We need the grip body of a drive tray's handle. It fills a metal frame and lets the drive's cooling air through: 0.55 l/s, at about 1 m/s or less. In mm: x across, y rearward from the face, z from mid-height.

The frame's two cheeks have inner faces at z ±11.85 at the face, closing by 2 degrees each toward the rear. Their outline runs through (-52.8, 0), (22.6, 0), (17.9, 8.8), (-45.4, 8.8), (-48.5, 4.4) and (-55.4, 3). Full-height bars cross between them at y 7 to 9, x -45 to -37 and 12.5 to 17.3. The frame's pivot arms fill the corner behind (-47.1, 5.0), (-45.6, 7.1) and (-37.8, 7.1).

Two rivets, 2.5 thick, pass from cheek to cheek at x -44.2 and 14.8, y 4.3. A thumb presses or pulls at the right-hand end with up to 30 N. The body goes in from the front; 200,000 are needed yearly.

0.55 l/s at 1 m/s needs 550 mm². Between the two bars a funnel opens from x -36 to 13 at the face and narrows to 42 mm at the rear, about 18.5 mm high. Two mullions of 1.8 mm part it into three windows with 710 mm² left, so the air moves at 0.8 m/s. The mullions begin 2 mm behind the face.

The frame carries the lever's load, so the body can be light: black PC-ABS, injection moulded. Its upper and lower faces follow the cheeks' 2-degree taper with 0.1 mm of play, so it goes in freely from the front. Both solid ends are cored from behind to a 2 mm front wall, which keeps the walls even. The rear is cut away for the bars and the pivot arms.

The rivet holes are 2.7 mm. A shallow panel marks the place for the thumb at the right-hand end; a small recess at the other end and two fine grooves complete the face.

The part in CadQuery (millimetres):

```python
"""Handle body."""

from math import cos, radians, tan
import cadquery as cq

HALF_H = 13.75
SEAM_Y = 9.6
DRAFT = 1
WALL = 2
PIVOT_X = -49.3
OPEN = 55
EAR = 3.5
HANDLE_X0, HANDLE_X1, HANDLE_D, HEEL_TIP, END_SLANT = -52.8, 22.6, 8.8, (-55.4, 3), tan(radians(28))
BODY_Z, BODY_Y, CORE_Z, GROOVE_Z = 11.75, 0.2, 9.7, 10.5
STUDS = [(-44.2, 4.3), (14.8, 4.3)]
STUD_HOLE = 2.7
WINDOW_X0, WINDOW_X1, WINDOW_Z, FUNNEL, MULLION_Y, MULLION_W = -36, 13, 9.4, 3.5, 2, 1.8
LABEL_RECESS, THUMB_PANEL = (-49, -5, -38, 8), (14, -WINDOW_Z, 20.8, WINDOW_Z)
BARS = [(-45, -37), (12.5, 17.3)]
BAR_Y0 = 7
LOBE = [(-2.7, -0.8), (-2.3, -2.7), (-4.9, -3.6), (-4.6, -5)]
NECK = [(2.2, -4.6), (3.7, -2.5), (11.5, -2.5), (11.5, -0.8), (0.4, 2.8)]  # laps under the cheek along the heel


def front(y, x=0, z=0):
    return cq.Workplane("XZ", origin=(x, y, z))


def prism(points):
    """An outline seen from above, through the full height."""
    return cq.Workplane("XY").polyline(points).close().extrude(HALF_H, both=True)


def recess(x0, z0, x1, z1, depth):
    """A shallow panel with rounded corners, sunk into the face."""
    outline = cq.Sketch().rect(x1 - x0, z1 - z0).vertices().fillet(0.8)
    return front(BODY_Y, (x0 + x1) / 2, (z0 + z1) / 2).placeSketch(outline).extrude(-depth, taper=10)


def heel(y):
    """A point of the handle's heel. The open handle just clears the tray's two ears, which hold its pivot and reach EAR in front of it."""
    return PIVOT_X + (y - SEAM_Y + (EAR + 0.15) / cos(radians(OPEN))) / tan(radians(OPEN)), y


HANDLE_PLAN = [(HANDLE_X0, 0), (HANDLE_X1, 0), (HANDLE_X1 - HANDLE_D * END_SLANT, HANDLE_D), heel(HANDLE_D), heel(4.4), HEEL_TIP]


def vent_windows():
    """The handle's funnel, parted in three."""
    x0, x1 = WINDOW_X0 + FUNNEL, WINDOW_X1 - FUNNEL
    windows = (
        front(BODY_Y, (WINDOW_X0 + WINDOW_X1) / 2)
        .rect(WINDOW_X1 - WINDOW_X0 + 2, 2 * WINDOW_Z)
        .extrude(BODY_Y - HANDLE_D, taper=DRAFT)
        .intersect(prism([(WINDOW_X0, BODY_Y), (WINDOW_X1, BODY_Y), (x1, HANDLE_D), (x0, HANDLE_D)]))
    )
    for i in (1, 2):
        mullion = (
            front(HANDLE_D, x0 + i * (x1 - x0) / 3)
            .rect(MULLION_W, 2 * HALF_H)
            .extrude(HANDLE_D - MULLION_Y, taper=DRAFT)
        )
        windows = windows.cut(mullion)
    return windows


edge = [(y, BODY_Z - y * tan(radians(2 * DRAFT))) for y in (BODY_Y, 40)]
body = (
    cq.Workplane("YZ", origin=(-90, 0, 0))
    .polyline([*edge, *[(y, -z) for y, z in edge[::-1]]])
    .close()
    .extrude(150)
    .intersect(prism(HANDLE_PLAN).edges("|Z").fillet(0.7))
)

lean = FUNNEL * (HANDLE_D - WALL) / (HANDLE_D - BODY_Y)
for x, bar, way in ((WINDOW_X0, BARS[0][1], -1), (WINDOW_X1, BARS[1][0], 1)):  # both ends are cored from behind
    core = (
        front(HANDLE_D)
        .rect(130, 2 * CORE_Z)
        .extrude(HANDLE_D - BODY_Y - WALL, taper=DRAFT)
        .intersect(
            prism([(way * 60, WALL), (x + way * 1.1, WALL), (x + way * (1.1 - lean), HANDLE_D), (way * 60, HANDLE_D)])
        )
    )
    bar_x, bar_y = bar - way * 0.4, BAR_Y0 - 0.2
    bar_room = prism([(way * 60, bar_y), (bar_x, bar_y), (bar_x, bar_y + 3), (way * 60, bar_y + 3)])
    body = body.cut(core).cut(bar_room)

body = body.cut(prism([(PIVOT_X + x + 0.1, SEAM_Y + y - 0.3) for x, y in LOBE + NECK]))  # room for the frame's necks
body = body.cut(vent_windows())

x0, z0, x1, z1 = LABEL_RECESS
body = (
    body.cut(recess(*LABEL_RECESS, 0.3))
    .cut(front(BODY_Y, (x0 + x1) / 2, (z0 + z1) / 2).circle(2.4 / 2).extrude(-0.7, taper=30))
    .cut(recess(*THUMB_PANEL, 0.25))
)
for z in (GROOVE_Z, -GROOVE_Z):
    body = body.cut(front(BODY_Y, 0, z).rect(120, 0.6).extrude(-0.25, taper=20))
body = body.cut(cq.Workplane("XY").pushPoints(STUDS).circle(STUD_HOLE / 2).extrude(HALF_H, both=True))

result = body
```
